The upright backbone of a walking robot's leg joins two servos, two level plates and a linkage. Datum: hip axis at the lower deck's top face; u outward, h up, mm.

- Lift servo through the plate, shaft at (28.5, 22.5). Case 22.8 × 12.2, centred at u = 23.1; M2 ear screws at u = 9.1 and 37.1.
- Hip servo behind: its ear, 12.2 wide, pokes through at h = 28.5 to 31, u = 0. Its flat lead passes at h = 18, and is threaded through with its plug, 7.8 × 2.5.
- Upper level plate, 3 thick, at h = 31: tabs at u = −14.5 to −8.5 and 14 to 20, M2 screw at u = 11.
- Lower level plate, 3 thick, at h = 5.5: tabs at u = −5 to 4.5 and 10.5 to 15, M2 screw at u = 7.5.
- Link pivot, M3, at (29.8, 3.5).
- Plate thickness varies by 8 %.
- Foot load 2.6 N upward at u = 56.
- Upper deck at h = 40; stay above h = 0 within 25 mm of the axis.
- 3,000 a year, for left and right legs.

All the interfaces lie in one plane, so I make this a flat plate of 3 mm acrylic, laser-cut with every opening in one pass. Turned over, it serves the other side of the robot.

The lift servo drops into a 23.3 × 12.5 mm window, 0.5 and 0.3 mm larger than its case. The tab slots get 0.25 mm of play, because 8 % of 3 mm is 0.24 mm. The hip servo's ear and lead have slots of their own.

The top edge at h = 36 stays 4 mm under the upper deck, and the foot edge runs 3 mm above the lower one. Only the lobe round the link pivot dips below h = 0, and it lies beyond 25 mm.

Below the window at least 10 mm of sheet, not counting the tab slot, carries the foot load inward. The thinnest sheet, about 1.3 mm, lies beside the lift servo's ear screws. A hard knock will break it there first.

CAD program (CadQuery, mm):

```python
"""Leg plate."""

from math import cos, radians, sin
import cadquery as cq

T = 3  # acrylic sheet
M3_HOLE = 3.2
M2_HOLE = 2.2
TAB_PLAY = 0.25  # takes the sheet's 8 % of scatter
DECK_GAP = 40
CASE_L = 22.8
CASE_W = 12.2
SHAFT_IN = 6  # from the nearer end of the case
CASE_MID = SHAFT_IN - CASE_L / 2
EAR_T = 2.5
EAR_PITCH = 28
EAR_X = (CASE_MID - EAR_PITCH / 2, CASE_MID + EAR_PITCH / 2)
LEAD_Z = -13
WINDOW_L, WINDOW_W = CASE_L + 0.5, CASE_W + 0.3
HORN_TOP = 12
LIFT_U, LIFT_H = 28.5, 22.5
PIVOT_PITCH = 19
LEAN = 4
DROP = cq.Vector(sin(radians(LEAN)), -cos(radians(LEAN))) * PIVOT_PITCH  # from an upper pivot to the lower
LINK_U, LINK_H = LIFT_U + DROP.x, LIFT_H + DROP.y
SERVO_PLATE_H = DECK_GAP + T - HORN_TOP
PIVOT_PLATE_H = 5.5  # underside of the lower level plate
PLATE_TOP, PLATE_FOOT, PLATE_OUT, PLATE_IN, PLATE_HEEL = 36, 3, 39.5, -17.5, -7.5
PLATE_KNEE_H, PLATE_NECK_H, PLATE_CHIN_H, PLATE_NECK_R, PLATE_CORNER_R, PLATE_CHIN_R = 22, 16, 28.5, 20, 4, 3
PLATE_LOBE_R, PLATE_BLEND_U, PLATE_BLEND_R, PLATE_BLEND_ANGLE = 4.5, 17, 16, 35
LEAD_SLOT = (9, 4)
SERVO_TABS = ((-14.5, -8.5), (14, 20))
PIVOT_TABS = ((-5, 4.5), (10.5, 15))
SERVO_BOLT_U, PIVOT_BOLT_U = 11, 7.5
LIFT_EARS = [(LIFT_U + x, LIFT_H) for x in EAR_X]
CARRIER_BOLTS = [(SERVO_BOLT_U, SERVO_PLATE_H + T / 2), (PIVOT_BOLT_U, PIVOT_PLATE_H + T / 2)]

lobe_out = (LINK_U + PLATE_LOBE_R, LINK_H)
lobe_foot = (
    LINK_U - PLATE_LOBE_R * sin(radians(PLATE_BLEND_ANGLE)),
    LINK_H - PLATE_LOBE_R * cos(radians(PLATE_BLEND_ANGLE)),
)
plate = (
    cq.Workplane("XY")
    .moveTo(*lobe_out)
    .lineTo(PLATE_OUT, PLATE_KNEE_H)
    .lineTo(PLATE_OUT, PLATE_TOP)
    .lineTo(PLATE_IN, PLATE_TOP)
    .lineTo(PLATE_IN, PLATE_CHIN_H)
    .radiusArc((PLATE_HEEL, PLATE_NECK_H), PLATE_NECK_R)
    .lineTo(PLATE_HEEL, PLATE_FOOT)
    .lineTo(PLATE_BLEND_U, PLATE_FOOT)
    .radiusArc(lobe_foot, PLATE_BLEND_R)
    .threePointArc((LINK_U, LINK_H - PLATE_LOBE_R), lobe_out)
    .close()
    .extrude(T)
)
plate = plate.edges("|Z").edges(">Y").edges(">X").fillet(PLATE_CORNER_R)
plate = plate.edges("|Z").edges("<X").fillet(PLATE_CHIN_R)

plate = (
    plate
    .pushPoints([(LIFT_U + CASE_MID, LIFT_H)]).rect(WINDOW_L, WINDOW_W).cutThruAll()  # SG90 case
    .pushPoints([(0, SERVO_PLATE_H - EAR_T / 2)]).rect(WINDOW_W, T).cutThruAll()  # the hip servo's ear
    .pushPoints([(0, SERVO_PLATE_H + LEAD_Z)]).rect(*LEAD_SLOT).cutThruAll()  # its lead
)
for tabs, h in ((SERVO_TABS, SERVO_PLATE_H), (PIVOT_TABS, PIVOT_PLATE_H)):
    for start, end in tabs:
        plate = (
            plate.pushPoints([((start + end) / 2, h + T / 2)])
            .rect(end - start + TAB_PLAY, T + TAB_PLAY)
            .cutThruAll()
        )
plate = (
    plate
    .pushPoints([(LINK_U, LINK_H)]).circle(M3_HOLE / 2).cutThruAll()
    .pushPoints(LIFT_EARS + CARRIER_BOLTS).circle(M2_HOLE / 2).cutThruAll()
)

result = plate
```
